The lower half of a vehicle's front needs a painted cover that wraps both corners and comes off forward in one piece. Datum: floor level, centre of the front face.
- Outside it must meet flat side panels 230 mm from the middle, starting 113 mm back, and follow the cabinet's 80 mm corner radius.
- Height: a plastic nose ends at 207 mm, a steel seam plate starts at 446.8 mm. The welded frame's height varies by about 1 mm.
- Fixing nuts: M4, 98 mm back on both sides, at 234.5 and 419.3 mm, on supports 225.8 mm from the middle. The nuts adjust themselves: they stand 1 mm proud of the supports, and the screw runs them out to the cover, up to 6 mm.
- A charging socket's box shows through it: opening 124 x 75 mm, centred at 262 mm, four M3 at 148 x 56 mm.
- A thin horizontal plate closes the space inside its lower edge and is joined to it.
- Knocks from trolleys and hands.
- 60 a year.

One sheet with two rolled corners covers front and sides without a joint. It is 1.21 mm DC01, laser cut flat with all its holes, then rolled to an 80 mm outside radius. Pressing would need a tool that 60 a year can't pay for.

The cover is 460 mm wide outside, so its inner faces clear the supports by 3 mm a side and it slides on from the front. The nuts then run out across that gap, so the screws don't pull the sides in. It is 236.8 mm high, which leaves 1.5 mm above and below for the frame's scatter. Its rear edges stop 0.4 mm short of the joint line.

The side holes are 5 mm for M4, for the same scatter. In front are the 124 x 75 mm opening and four 3.4 mm holes for the socket's box.

The lower edge stays plain, because the plate welded inside it stiffens it. Cut edges are brushed before powder coating, as paint draws thin on a sharp edge.

The model, in CadQuery:

```python
"""Lower front cover. Its lower edge is at z = 0, 208.5 mm above the floor."""

import cadquery as cq

SKIN = 1.21
PLATE_T = 6.35
CLEAR = {3: 3.4, 4: 4.5, 5: 5.5, 6: 6.6, 8: 9, 10: 11}  # ISO 273 clearance holes
COVER_HOLE = 5  # for M4, with room for the welded frame's scatter
LENGTH, WIDTH, CORNER_R = 1060, 460, 80
HALF_L = LENGTH / 2
SKIRT_Z = 207
SEAM_Z = 450
END_JOINT_Y = 417
GAP, TIER_GAP = 0.4, 1.5  # from a cover's edge to the line of its joint; above and below a tier, where the welded frame sets the height
END_DEPTH = HALF_L - END_JOINT_Y
LOWER_TIER = (SKIRT_Z + TIER_GAP, SEAM_Z - PLATE_T / 2 - TIER_GAP)
LOWER_SCREW_EDGE = 26
LOWER_SCREWS_Z = (LOWER_TIER[0] + LOWER_SCREW_EDGE, LOWER_TIER[1] - LOWER_SCREW_EDGE)
END_SCREW_Y = 432
SOCKET_RECESS, SOCKET_Z, SOCKET_SCREWS = (124, 75, 70), 262, [(x, z) for x in (-74, 74) for z in (-28, 28)]


def end_block(depth, height, inset=0):
    """One end of the cabinet as a block, from its face at y = 0 back to depth."""
    return (
        cq.Workplane("XY", origin=(0, inset, 0))
        .box(WIDTH - 2 * inset, depth - inset, height, centered=(True, False, False))
        .edges("|Z and <Y")
        .fillet(CORNER_R - inset)
    )


def end_cover(depth, bottom, top, screws_z):
    """A sheet that wraps one end of the cabinet, standing on z = 0."""
    holes = (
        cq.Workplane("YZ")
        .pushPoints([(HALF_L - END_SCREW_Y, z - bottom) for z in screws_z])
        .circle(COVER_HOLE / 2)
        .extrude(WIDTH, both=True)
    )
    return end_block(depth - GAP, top - bottom).cut(end_block(depth, top - bottom, SKIN)).cut(holes)


tier = LOWER_TIER
screws_z = LOWER_SCREWS_Z
recess = SOCKET_RECESS
recess_z = SOCKET_Z
recess_screws = SOCKET_SCREWS

recess_plane = cq.Workplane("XZ", origin=(0, 0, recess_z - tier[0]))
opening = recess_plane.rect(*recess[:2]).extrude(-SKIN).edges("|Y").fillet(1)
screw_holes = recess_plane.pushPoints(recess_screws).circle(CLEAR[3] / 2).extrude(-SKIN)

result = end_cover(END_DEPTH, *tier, screws_z).cut(opening).cut(screw_holes)
```
